- Front wall of the welded base under a scissor lift. It ties the two side plates together and backs the lift's front pivots.
- Datum: deck top and centreline. The side plates' inner faces are at ±304 mm and their top edge is at 169 mm. The wall stands on the deck.
- Each side has a pivot pin 164 mm up and 28 mm behind the wall's front face. Two upright lugs, 15 mm thick, hold it, at 206.5 to 221.5 and 248 to 263 mm from the centreline. Both run on down behind the wall, welded to its back: the outer one to 44 mm above the deck, the inner one to the deck itself, into which it leads the pivot's pull.
- A 20 mm arm swings between the lugs. Its rounded end sweeps 31 mm round the pin.
- Each pivot pulls rearward with 9 kN. An outrigger hinge on the front face, near each side plate, pushes back with about 5 kN, 112 mm up.
- Indoor workshop use. Six a year.

The wall has to reach from side to side and from deck to rim, yet leave room for two swinging arms right at its top edge. I make it a flat plate, 608 x 169 mm, laser cut from 12 mm S235 so that it welds to sides, deck and lugs.

Each pivot gets one open notch, 56.5 mm wide, from the inner lug's inboard face to the outer lug's outboard face. The lugs then stand in the notch, flush with the front, and the notch locates them for welding. Its floor lies 119 mm above the deck, 45 mm under the pin, so the arm's 31 mm sweep clears it by 14 mm.

Under the notches 119 mm of full plate stays, and the outrigger hinges push on it close to the side plates, where it bends least. There are no holes and no folds: one cut profile, painted after welding.

The model, in CadQuery:

```python
"""Base front, drawn lying flat: x runs across from the centreline, y up from the floor, with the deck's top at y = 196, and z back from the front face."""

import cadquery as cq

SIDES = (-1, 1)  # near, far
BASE_Y = 310
BASE_TOP = 365
WALL = 6
INSIDE_Y = BASE_Y - WALL
DECK_Z = 176
DECK_T = 20
DECK_TOP = DECK_Z + DECK_T
FRONT_T, FRONT_NOTCH_Z = 12, 315
LUG_T = 15
ARM_T = 20
INNER_Y = 224
SIDE_GAP = 2.5
ARM_GAP = 4

front = (
    cq.Workplane("XY")
    .moveTo(-INSIDE_Y, DECK_TOP)
    .lineTo(INSIDE_Y, DECK_TOP)
    .lineTo(INSIDE_Y, BASE_TOP)
    .lineTo(-INSIDE_Y, BASE_TOP)
    .close()
    .extrude(FRONT_T)
)

for side in SIDES:  # the pivot lugs stand in these notches
    x0 = side * (INNER_Y - SIDE_GAP - LUG_T)
    x1 = side * (INNER_Y + ARM_T + ARM_GAP + LUG_T)
    notch = (
        cq.Workplane("XY")
        .center((x0 + x1) / 2, (FRONT_NOTCH_Z + BASE_TOP) / 2)
        .rect(abs(x1 - x0), BASE_TOP - FRONT_NOTCH_Z)
        .extrude(FRONT_T)
    )
    front = front.cut(notch)

result = front
```
